In a 1 g indoor aircraft, a thin body rod passes through the foot of an upright frame. The glue in that hole is too short to hold the angle alone. A corner brace is needed behind the frame.

- Frame: flat vertical rear face, 0.8 mm wide above the rod
- Rod: 0.5 mm diameter, rising aft at 21°, so the corner above it measures 69°
- The brace lies in the middle plane of both and is glued to them.
- Landing pushes the rod up with 0.1 N, 9 mm ahead of the frame. Take the full 0.9 N mm at this corner.
- Every milligram counts.
- Quantity: 20 a year

The brace has to turn a 0.9 N mm moment into pull and push along two glued edges. I give it 1.7 mm of height on the frame and a foot reaching 1.9 mm aft along the rod. With a 0.5 mm thickness, the upright edge sees 0.9 / (0.5 × 1.7²/6) = 3.7 MPa, a modest stress for a structural adhesive.

Phenolic laminate takes glue well and weighs half as much as aluminium. The piece is routed from 0.5 mm plate, which is narrower than the 0.8 mm frame face and matches the rod.

The foot is cut at the rod's 21° slope so both edges touch along their length. The long side is hollowed to save material. Its two tips end 0.2 mm wide, because a feather edge would chip in the cutter.

The part in FreeCAD (millimetres):

```python
"""Gusset."""

import math

import FreeCAD as App
import Part
from FreeCAD import Vector

PLATE = 0.5
KEEL_ANGLE = 21
KEEL_SLOPE = math.tan(math.radians(KEEL_ANGLE))
GUSSET_L, GUSSET_H, GUSSET_TIP = 1.9, 1.7, 0.2


def gusset_outline():
    toe = Vector(GUSSET_L, GUSSET_L * KEEL_SLOPE, 0)
    start = toe + Vector(0, GUSSET_TIP, 0)
    end = Vector(GUSSET_TIP, GUSSET_H, 0)
    lines = Part.makePolygon([end, Vector(0, GUSSET_H, 0), Vector(0, 0, 0), toe, start])

    # the arc bows in towards the corner at the origin
    chord = end - start
    sagitta = GUSSET_L - math.sqrt(GUSSET_L**2 - (chord.Length / 2) ** 2)
    inward = Vector(-chord.y, chord.x, 0).normalize()
    middle = (start + end) * 0.5 + inward * sagitta
    arc = Part.Arc(start, middle, end).toShape()
    return Part.Face(Part.Wire(lines.Edges + [arc]))


outline = gusset_outline()
thickness = PLATE

result = outline.extrude(Vector(0, 0, thickness))
Part.show(result)
```
